A toy-size balancing robot runs on two of these, 20,000 a year. The datum is the wheel's mid-plane, outward positive. The drive offers a steel D shaft, 2.98 mm in diameter and 2.5 ± 0.02 mm over the flat, whose tip stands at +0.9 mm and whose flat starts at -6.1 mm. The gearbox ends at -5.9 mm in a flat face with a 3.6 mm hole. The shaft can slide inward, and the wheel must stop it on that face after 0.4 mm. A rubber tyre, 29 mm in bore and 6.5 mm wide, has an inner bead 26.6 mm across, 2 mm wide at its foot and 2.4 mm at the bore. Loads reach 25 N across the axle and 35 N mm. The wheel is pushed on without tools or glue, must hold in dry and humid rooms, and must come off again without pulling on the gearbox.

Holding in all weathers decides the bore. Nylon is tough but swells in humid air, so a plain press fit would loosen. The bore is 0.3 mm over size, with four narrow ribs, two on the round and two on the flat, that crush and grip by 0.08 mm. Ramps lead the shaft in.

The shaft's tip lands on a 0.8 mm floor, which sets the wheel's place. A 1.5 mm hole through the floor lets a pin push the shaft out while the wheel is held, so the gearbox is not pulled.

The rim is 30 mm across and 6 mm wide, so the tyre stretches by 1 mm, and a groove 27.6 mm across holds its bead. Three spokes, 4 mm wide, join rim and hub. The 7 mm hub reaches inward and ends in a 4.6 mm ring, 0.4 mm from the gearbox, as the inward stop. Windows draft both ways from the mid-plane, where the mould parts; two slides form the groove.

The model, in CadQuery:

```python
"""Wheel."""

import math

import cadquery as cq

WHEEL_D, WHEEL_W, WHEEL_EDGE_R, WHEEL_DRAFT = 30, 6, 0.3, 1.5
BEAD_D, BEAD_W, BEAD_FLANK = 27.6, 2, 0.2  # the tyre's bead in the rim's groove
SPOKES, SPOKE_W, WINDOW_R_IN, WINDOW_R_OUT, WINDOW_CORNER_R = 3, 4, 4.5, 11.7, 2
HUB_D, HUB_L, HUB_ROOT_R, HUB_RECESS_D = 7, 2.2, 0.6, 3
HUB_BORE_PLAY, HUB_LEAD, HUB_FLOOR, HUB_PUSH_HOLE_D = 0.3, 0.2, 0.8, 1.5  # the shaft's tip stops on the floor
HUB_RIB_W, HUB_RIB_RAMP, HUB_RIB_ANGLES, HUB_RIB_PITCH = 0.3, 15, (220, 320), 1.4
WHEEL_GRIP = 0.08  # four crush ribs grip the shaft, also once the nylon has swollen; the wheel is pushed on by hand
THRUST_RING_D, THRUST_RING_L = 4.6, 0.3  # meets the nose as the gears' end play closes, and takes a side knock
TRACK = 108
MOTOR_X = 33.7
FACE_W, END_PLAY = 1.5, 0.1
FIRST_CARRIER_T = 0.8
WASHER_T = 0.3
FLANGE_T = 3
SHAFT_D = 2.98
SHAFT_L = 13.7
SHAFT_FLAT = 2.5
RING_Z = FLANGE_T + WASHER_T
FIRST_STAGE_Z = RING_Z + END_PLAY
FIRST_CARRIER_Z = FIRST_STAGE_Z + FACE_W + END_PLAY
SECOND_STAGE_Z = FIRST_CARRIER_Z + FIRST_CARRIER_T + END_PLAY
OUTPUT_CARRIER_Z = SECOND_STAGE_Z + FACE_W + END_PLAY
WHEEL_Z = TRACK / 2 - MOTOR_X
HUB_FLOOR_Z = OUTPUT_CARRIER_Z + SHAFT_L - WHEEL_Z  # from the wheel's mid-plane

half = WHEEL_W / 2
hub_end = -half - HUB_L - THRUST_RING_L


def circles(part, d):
    """The round edges of diameter d."""
    return part.edges("%CIRCLE").filter(lambda edge: abs(edge.radius() - d / 2) < 1e-6)


def section(*points):
    """A half section (radius, z), revolved about z."""
    return cq.Workplane("XZ").polyline(points).close().revolve(360, (0, 0), (0, 1))


def wheel_window():
    """The opening between two spokes, toward -y."""

    def corner(r, side):
        angle = math.pi / SPOKES - math.asin(SPOKE_W / 2 / r)
        return (side * r * math.sin(angle), -r * math.cos(angle))

    out_left, out_right = corner(WINDOW_R_OUT, -1), corner(WINDOW_R_OUT, 1)
    in_left, in_right = corner(WINDOW_R_IN, -1), corner(WINDOW_R_IN, 1)
    return (
        cq.Sketch()
        .arc(out_left, (0, -WINDOW_R_OUT), out_right)
        .segment(out_right, in_right)
        .arc(in_right, (0, -WINDOW_R_IN), in_left)
        .segment(in_left, out_left)
        .assemble()
        .vertices()
        .fillet(WINDOW_CORNER_R)
        .reset()
    )


def shaft_outline(over):
    """The D of the output shaft at the hub's end, so much larger; its flat lies toward +y."""
    r = (SHAFT_D + over) / 2
    flat = SHAFT_FLAT - SHAFT_D / 2 + over / 2
    x = math.sqrt(r**2 - flat**2)
    return (
        cq.Workplane("XY", origin=(0, 0, hub_end))
        .moveTo(-x, flat)
        .threePointArc((0, -r), (x, flat))
        .close()
    )


wheel = section(
    (0, -half),
    (WHEEL_D / 2, -half),
    (WHEEL_D / 2, -BEAD_W / 2 - BEAD_FLANK),
    (BEAD_D / 2, -BEAD_W / 2),
    (BEAD_D / 2, BEAD_W / 2),
    (WHEEL_D / 2, BEAD_W / 2 + BEAD_FLANK),
    (WHEEL_D / 2, half),
    (0, half),
)
wheel = circles(wheel, BEAD_D).fillet(WHEEL_EDGE_R)

# windows, drafted both ways from the mid-plane
window = cq.Workplane("XY").placeSketch(wheel_window()).extrude(half, taper=-WHEEL_DRAFT)
for way in (window, window.mirror("XY")):
    for i in range(SPOKES):
        wheel = wheel.cut(way.rotate((0, 0, 0), (0, 0, 1), i * 360 / SPOKES))
wheel = wheel.faces("|Z").edges().fillet(WHEEL_EDGE_R)

# hub
hub = section(
    (0, -half),
    (HUB_D / 2, -half),
    (HUB_D / 2 - HUB_L * math.tan(math.radians(WHEEL_DRAFT)), -half - HUB_L),
    (THRUST_RING_D / 2, -half - HUB_L),
    (THRUST_RING_D / 2, hub_end),
    (0, hub_end),
)
wheel = circles(wheel.union(hub), HUB_D).fillet(HUB_ROOT_R)

# bore for a 3 mm D shaft, down to its floor, with two ribs on the round and two on the flat
bore_l = HUB_FLOOR_Z - hub_end
rib = cq.Workplane("XY", origin=(0, 0, hub_end)).box(HUB_RIB_W, HUB_D, bore_l, centered=(True, False, False))
bore = shaft_outline(HUB_BORE_PLAY).extrude(bore_l)
for angle in HUB_RIB_ANGLES:
    bore = bore.cut(rib.rotate((0, 0, 0), (0, 0, 1), angle - 90))
for x in (-HUB_RIB_PITCH / 2, HUB_RIB_PITCH / 2):
    bore = bore.cut(rib.translate((x, 0, 0)))
bore = bore.union(shaft_outline(-WHEEL_GRIP).extrude(bore_l))
wheel = wheel.cut(bore)

# lead-in, and ramps up the ribs
wheel = wheel.cut(shaft_outline(HUB_BORE_PLAY + 2 * HUB_LEAD).extrude(HUB_L, taper=HUB_RIB_RAMP))

# recess in the outer face; a pin through its hole pushes the shaft out
wheel = (
    wheel.faces(">Z")
    .workplane(origin=(0, 0, half))
    .cboreHole(HUB_PUSH_HOLE_D, HUB_RECESS_D, half - HUB_FLOOR_Z - HUB_FLOOR)
)

result = wheel
```
